Background: a servo motor's encoder and plugs sit in a round room at its rear end. The room needs a lid that keeps dust out and can be taken off for service.

Requirements, with z = 0 at the housing's rear face:
- Housing mouth: 48 mm bore, 3.4 mm deep; about 53.7 mm outside.
- Threads: three M2 at radius 20.6 mm, at 30, 150 and 270 degrees, starting at the mouth's floor.
- A plug's clip inside reaches to 3.8 mm below the housing's rear face. Leads must not be squeezed.
- Nothing may stand out past the lid's rear face, and the lid may add 5 mm at most to the motor's length.
- A tight seal must not make it hard to remove.
- No load except handling. 3,000 a year.

The lid is round and simple, so it is turned from 6061-T6 bar and needs no die. Paint covers the outside only.

A spigot of 47.97 mm enters the mouth with an O-ring in a groove. It is 3.3 mm long, 0.1 mm short of the mouth's floor, so the lid seats on the rear face and not on the lugs. A 35 mm recess leaves 3.8 mm free over the clip; a solid spigot would leave 0.5.

Between the screw holes and the O-ring groove, 1.5 mm of wall remains. The screws are countersunk, so the rear face stays flat. They lie inside the O-ring, so their heads need a sealant.

The plate is 2.5 mm thick and 53 mm across. Under its rim a gap 1 mm high runs in to 50.5 mm, where a blade can lever the lid off against the O-ring's grip.

The model, in CadQuery:

```python
"""Rear cover."""

import cadquery as cq

SLIP = 0.03
EDGE = 0.3
CLEAR = {2: 2.2, 2.5: 2.9, 3: 3.4, 4: 4.5}
CORD_DEPTH = 0.8
CORD_GROOVE = 1.4
STATOR_D = 48
CORD_BOTTOM = STATOR_D - 2 * CORD_DEPTH
MOUTH_L = 3.4
COVER_D, COVER_T, COVER_EDGE, COVER_RECESS = 53, 2.5, 0.5, 35
PRY_D, PRY_W = 50.5, 1  # a gap under the cover's rim takes a blade to lever it off
COVER_SCREW = 2
COVER_SCREW_R = 20.6
COVER_ANGLE = 30
COVER_SINK = 4.5

# the ring that enters the stator's mouth
spigot = (
    cq.Workplane("XY", origin=(0, 0, 0.1 - MOUTH_L))
    .circle((STATOR_D - SLIP) / 2)
    .circle(COVER_RECESS / 2)
    .extrude(MOUTH_L - 0.1)
    .faces("<Z")
    .edges()
    .chamfer(EDGE)
)

cord_groove = (
    cq.Workplane("XY", origin=(0, 0, -0.5 - CORD_GROOVE))
    .circle(STATOR_D / 2 + 1)
    .circle(CORD_BOTTOM / 2)
    .extrude(CORD_GROOVE)
)

cover = (
    cq.Workplane("XY")
    .circle(PRY_D / 2)
    .extrude(PRY_W)
    .faces(">Z")
    .workplane()
    .circle(COVER_D / 2)
    .extrude(COVER_T - PRY_W)
    .faces(">Z")
    .edges()
    .chamfer(COVER_EDGE)
    .union(spigot)
    .cut(cord_groove)
    .faces(">Z")
    .workplane(origin=(0, 0, COVER_T))
    .polarArray(COVER_SCREW_R, COVER_ANGLE, 360, 3)
    .cskHole(CLEAR[COVER_SCREW], COVER_SINK, 90)
)

result = cover
```
